Cables and an air hose climb the back of a column in a duct 2,040 mm high. Its fixed half covers the left side and most of the back; your part closes the rest and must come off without disturbing the lines, which reach 25 mm right of the duct's centreline. Measure from that centreline, the column's face and the duct's lower end. The column has M6 threads 75 mm to the right, at heights 60, 700, 1,340 and 1,940. The fixed back's outer face is 150 mm from the column, ends 56 mm to the right, and has M6 nuts 44 mm to the right at the same heights. A plate crosses above at 2,050. The air carries coolant mist. Thirty a year.

One folded sheet does it: a flange on the column, a side wall, and a strip that laps over the fixed back. Taking it off opens the whole right side, so the lines stay where they are.

It is 2 mm DC01, laser-cut, folded and powder-coated; at 30 a year no tooling is worthwhile. The wall's inner face is 60 mm from the centreline, well clear of the lines and 4 mm beyond the fixed back's edge, which therefore stays out of the bend. The strip laps that back by 24 mm, with the screws in the middle of the lap.

The flange's holes are 7 mm rather than 6.6, because the column's threads are spread over 1,880 mm and their pitch will vary. The lid weighs about 6.4 kg, so one person can lift it away.

CAD program (FreeCAD, mm):

```python
"""Duct lid."""

import FreeCAD as App
import Part
from FreeCAD import Vector

BACK = Vector(0, 1, 0)
FRONT = Vector(0, -1, 0)
CLEARANCE = {3: 3.4, 4: 4.5, 5: 5.5, 6: 6.6, 8: 9, 10: 11, 12: 13.5, 16: 17.5, 20: 24}
DUCT_W, DUCT_D, DUCT_T, DUCT_FLANGE, DUCT_Z, DUCT_SCREW_Z = 124, 150, 2, 22, (260, 2300), (320, 960, 1600, 2200)
DUCT_LID_SCREW_X = 44
DUCT_HOLE = 7  # ISO 273 coarse for M6, for the long rows of threads in the column


def drill(shape, way, points, d, depth):
    """Holes in a face that looks that way."""
    return shape.cut([Part.makeCylinder(d / 2, depth, p, way * -1) for p in points])


def folded(line, t, length):
    """Sheet with square bends along its centre line; the inner radius is one thickness."""
    points = [Vector(x, y, 0) for x, y in line]
    ways = [(b - a).normalize() for a, b in zip(points, points[1:])]
    lefts = [Vector(-w.y, w.x, 0) * (t / 2) for w in ways]
    shifts = [lefts[0], *(a + b for a, b in zip(lefts, lefts[1:])), lefts[-1]]
    sides, starts, ends = [], [], []
    for side in (-1, 1):
        corners = [p + s * side for p, s in zip(points, shifts)]
        edges, last = [], corners[0]
        for corner, a, b in zip(corners[1:], ways, ways[1:]):
            inner = a.cross(b).z * side > 0
            r = t if inner else 2 * t
            begin, end = corner - a * r, corner + b * r
            middle = corner + (b - a) * r - (b - a).normalize() * r
            edges.append(Part.makeLine(last, begin))
            edges.append(Part.Arc(begin, middle, end).toShape())
            last = end
        edges.append(Part.makeLine(last, corners[-1]))
        sides.append(edges)
        starts.append(corners[0])
        ends.append(corners[-1])
    outline = [*sides[0], Part.makeLine(*ends), *sides[1][::-1], Part.makeLine(*starts[::-1])]
    section = Part.Face(Part.Wire(outline))
    return section.extrude(Vector(0, 0, length))


screw_z = [z - DUCT_Z[0] for z in DUCT_SCREW_Z]
wall, mid = (DUCT_W - DUCT_T) / 2, DUCT_T / 2
rear = DUCT_D + DUCT_T / 2

# A flange on the column and a wall, which runs on to the rear
lid = folded(
    [(DUCT_W / 2 + DUCT_FLANGE, mid), (wall, mid), (wall, rear), (DUCT_LID_SCREW_X - 12, rear)],
    DUCT_T,
    DUCT_Z[1] - DUCT_Z[0],
)
duct_holes = [Vector((DUCT_W + DUCT_FLANGE) / 2 + 2, 0, z) for z in screw_z]
lid = drill(lid, FRONT, duct_holes, DUCT_HOLE, DUCT_T)
duct_lid_holes = [Vector(DUCT_LID_SCREW_X, DUCT_D + DUCT_T, z) for z in screw_z]
lid = drill(lid, BACK, duct_lid_holes, CLEARANCE[6], DUCT_T)

result = lid
Part.show(result)
```
